We need one intermediate gear that serves five places in a toy's three small gearboxes, so 250,000 a year. It turns on a fixed 2 mm steel pin between bosses whose faces lie at -0.2 and 6.7 mm along the pin; a 10-tooth pinion drives it from 9 mm away, with teeth from -0.6 to 3.9 mm, and it drives either a 30-tooth wheel 10 mm away (2.9 to 6.2 mm) or a 26-tooth wheel 9 mm away (2.6 to 4.6 mm). All teeth are module 0.5 at 20 degrees, with pinions shifted out and wheels shifted in by 0.4 module; the worst load is 0.06 N m at the 30-tooth wheel, where a clutch slips, and the speed under load reaches about 1,150 rpm, in grease.

The centre distances fix the teeth: 26 on the driven side and 10 on the driving side, a step of 2.6:1. Both are moulded as one piece in acetal, which runs well on steel and needs little grease.

The wheel is 2 mm thick, and the pinion runs on to 6.5 mm. That length covers both places where a driven wheel can lie, so one mould serves all five positions. It leaves 0.2 mm of end play at each boss.

Ten teeth at 20 degrees would be undercut. The outward shift of 0.4 module thickens their roots, and the tips are cut short to 0.8 module. At the clutch's limit the tooth force is 0.06 / 0.0075 = 8 N. Over 3.3 mm of face, with a form factor near 0.25, that is 8 / (3.3 × 0.5 × 0.25) = 19 MPa, well under acetal's 60 or so. The bore is 2.1 mm, for a free fit on the pin.

The model, in build123d:

```python
"""Idler gear."""

import math
from build123d import *

def slope(degrees):
    return math.tan(math.radians(degrees))


def polar(centre, radius, degrees):
    return (centre[0] + radius * math.cos(math.radians(degrees)), centre[1] + radius * math.sin(math.radians(degrees)))


def peg(at, d, z0, z1, draft=0.0):
    """A round of diameter d at z0, narrowing by the draft toward z1."""
    plane = Plane((at[0], at[1], z0), (1, 0, 0), (0, 0, 1 if z1 > z0 else -1))
    if not draft:
        return Solid.make_cylinder(d / 2, abs(z1 - z0), plane)
    return Solid.make_cone(d / 2, d / 2 - abs(z1 - z0) * slope(draft), abs(z1 - z0), plane)


PIN_HOLE = 2.1
MODULE, PRESSURE, SHIFT, BACKLASH = 0.5, 20, 0.4, 0.05
PINION_TEETH = 10
IDLER_TEETH = 26
GEAR_T = 2
GEAR_H = 6.5


def gear_face(teeth):
    """Involute teeth. Pinions are shifted out and have stub tips; wheels are shifted in by as much."""
    shift, addendum = (SHIFT, 0.8) if teeth < 17 else (-SHIFT, 1)
    pitch, alpha = MODULE * teeth / 2, math.radians(PRESSURE)
    base, tip, root = pitch * math.cos(alpha), pitch + MODULE * (addendum + shift), pitch - MODULE * (1.25 - shift)
    involute = lambda a: math.tan(a) - a
    at_base = (MODULE * (math.pi / 2 + 2 * shift * math.tan(alpha)) - BACKLASH) / (2 * pitch) + involute(alpha)
    half = lambda r: math.degrees(at_base - involute(math.acos(min(base / r, 1))))
    radii, edges = (base, (base + tip) / 2, tip), []
    for k in range(teeth):
        a = 360 * k / teeth
        up, down = ([polar((0, 0), r, a + s * half(r)) for r in radii] for s in (-1, 1))
        foot, heel_, next_foot = (polar((0, 0), root, b) for b in (a - half(base), a + half(base), a + 360 / teeth - half(base)))
        edges += [Edge.make_line(foot, up[0]), Edge.make_three_point_arc(*up), Edge.make_line(up[2], down[2]), Edge.make_three_point_arc(*down[::-1]),
            Edge.make_line(down[0], heel_), Edge.make_line(heel_, next_foot)]
    return Face(Wire(edges))


teeth = IDLER_TEETH

with BuildPart() as gear:
    extrude(gear_face(teeth), GEAR_T, dir=(0, 0, 1))
    extrude(gear_face(PINION_TEETH), GEAR_H, dir=(0, 0, 1))
    add(peg((0, 0), PIN_HOLE, -1, GEAR_H + 1), mode=Mode.SUBTRACT)

result = gear.part
```
